Every wheel of our robot car is held by one screw, and its open hub needs a neat centre that passes the screw's clamping force to the wheel.

Take the wheel's seat face as zero, in mm, outwards positive. Round it is a dish, 28.6 across at the seat and 10.6 deep, wider towards its mouth. A hexagonal hole, 6.6 across flats, opens in the middle of the seat. The screw is a 2 × 25 tapping screw with a head 3.8 across and 1.7 high. It bites into a plastic shaft whose end lies at −17 and whose pilot hole is 7.2 deep.

People lift the 0.8 kg car by a wheel, so allow for 8 N outwards. It should look like a spoked rim and not stand out of the dish. If you mould it, ribs fill down to about 1 mm. 20,000 a year.

This is a washer that has to look like a wheel centre. It is moulded in ABS as a shallow cup, 28.5 mm across, which drops into the dish with 0.1 mm to spare.

A 1.5 mm floor, open only for the screw, bridges the hexagonal hole and carries the screw's head. Its thickness also sets the screw's reach: 25 − 17 − 1.5 = 6.5 mm in the shaft, short of the pilot's 7.2. A floor under 0.8 mm would let the screw bottom before it clamps.

The spokes stand on this floor. There are five, each forked towards the rim, and they are about 1 mm wide, the least that fills. The pockets between them widen outwards with 0.7° of draft, so the part draws straight off the core.

The rim is 7 mm high and the hub 7.8, both well inside the dish. The hub is 7.6 mm across, with a 5.4 mm bore that hides the head and leaves room for a screwdriver.

The part in FreeCAD (millimetres):

```python
"""Spoked centre."""

import math
import FreeCAD as App
import Part
from FreeCAD import Vector

DRAFT = 0.7  # degrees, on the pockets and the hub's bore
CENTRE_D, CENTRE_H, CENTRE_CROWN, CENTRE_FLOOR, CENTRE_RIM = 28.5, 7, 0.8, 1.5, 1.6
CENTRE_HUB, CENTRE_BORE, CENTRE_CLEAR = 7.6, 5.4, 2.4
SPOKES, SPOKE_FORK, SPOKE_KNEE, SPOKE_SPREAD = 5, 6.6, 8.2, 17
SPOKE_W = 1  # the thinnest rib that fills
TAPER = math.tan(math.radians(DRAFT))


def polar(r, angle, z=0):
    a = math.radians(angle)
    return Vector(r * math.cos(a), r * math.sin(a), z)


def turned(*profile):
    """A solid of revolution about z from (radius, z) corners."""
    points = [Vector(x, 0, z) for x, z in profile]
    face = Part.Face(Part.makePolygon(points + points[:1]))
    return face.revolve(Vector(0, 0, 0), Vector(0, 0, 1), 360)


def post(d, root, tip):
    """A drafted round boss or core pin about z, d across at its root."""
    return turned((0, root), (d / 2, root), (d / 2 - TAPER * abs(tip - root), tip), (0, tip))


def line(a, b):
    return Part.LineSegment(a, b).toShape()


def arc(a, b, c):
    return Part.Arc(a, b, c).toShape()


def windows(z):
    """Outlines at height z of the window inside a fork and the one between two spokes."""
    grow = TAPER * (z - CENTRE_FLOOR)
    w = (SPOKE_W + 0.1) / 2 - grow  # half a spoke's width
    rim = CENTRE_D / 2 - CENTRE_RIM + grow
    hub = CENTRE_HUB / 2 - grow
    pitch = 360 / SPOKES

    fork = polar(SPOKE_FORK, 0, z)
    knee = polar(SPOKE_KNEE, SPOKE_SPREAD, z)
    lean = math.degrees(math.atan2(knee.y - fork.y, knee.x - fork.x))
    middle = (lean + SPOKE_SPREAD) / 2
    bend = math.radians(lean - SPOKE_SPREAD)
    rim_angle = math.degrees(math.asin(w / rim))
    hub_angle = math.degrees(math.asin(w / hub))

    # inside the fork
    crotch = fork + polar(w / math.sin(math.radians(lean)), 0)
    corner = knee + polar(w / math.cos(bend / 2), middle - 90)
    end = polar(rim, SPOKE_SPREAD - rim_angle, z)
    corner2, end2 = [Vector(p.x, -p.y, p.z) for p in (corner, end)]
    inside = Part.Wire([
        line(crotch, corner2),
        line(corner2, end2),
        arc(end2, polar(rim, 0, z), end),
        line(end, corner),
        line(corner, crotch),
    ])

    # between two spokes, rounded at the knees
    a = [
        polar(hub, hub_angle, z),
        fork + polar(w / math.cos(math.radians(lean / 2)), lean / 2 + 90),
        knee + polar(w, lean + 90),
        knee + polar(w, middle + 90),
        knee + polar(w, SPOKE_SPREAD + 90),
        polar(rim, SPOKE_SPREAD + rim_angle, z),
    ]
    turn = App.Rotation(Vector(0, 0, 1), pitch)
    b = [turn.multVec(Vector(p.x, -p.y, p.z)) for p in a]
    between = Part.Wire([
        line(a[0], a[1]),
        line(a[1], a[2]),
        arc(a[2], a[3], a[4]),
        line(a[4], a[5]),
        arc(a[5], polar(rim, pitch / 2, z), b[5]),
        line(b[5], b[4]),
        arc(b[4], b[3], b[2]),
        line(b[2], b[1]),
        line(b[1], b[0]),
        arc(b[0], polar(hub, pitch / 2, z), a[0]),
    ])
    return inside, between


r, top = CENTRE_D / 2, CENTRE_H + CENTRE_CROWN
centre = turned((0, 0), (r - 0.4, 0), (r - 0.1, 0.3), (r, CENTRE_H - 0.3), (r - 0.3, CENTRE_H), (r - CENTRE_RIM, CENTRE_H), (CENTRE_HUB / 2 - 0.3, top), (0, top))

pockets = []
for low, high in zip(windows(CENTRE_FLOOR), windows(CENTRE_FLOOR + top)):
    pocket = Part.makeLoft([low, high], True, True)
    for turn in range(0, 360, 360 // SPOKES):
        pockets.append(pocket.rotated(Vector(0, 0, 0), Vector(0, 0, 1), turn))
centre = centre.cut(pockets)
centre = centre.cut(post(CENTRE_BORE, top, CENTRE_FLOOR))
centre = centre.cut(Part.makeCylinder(CENTRE_CLEAR / 2, top))

result = centre
Part.show(result)
```
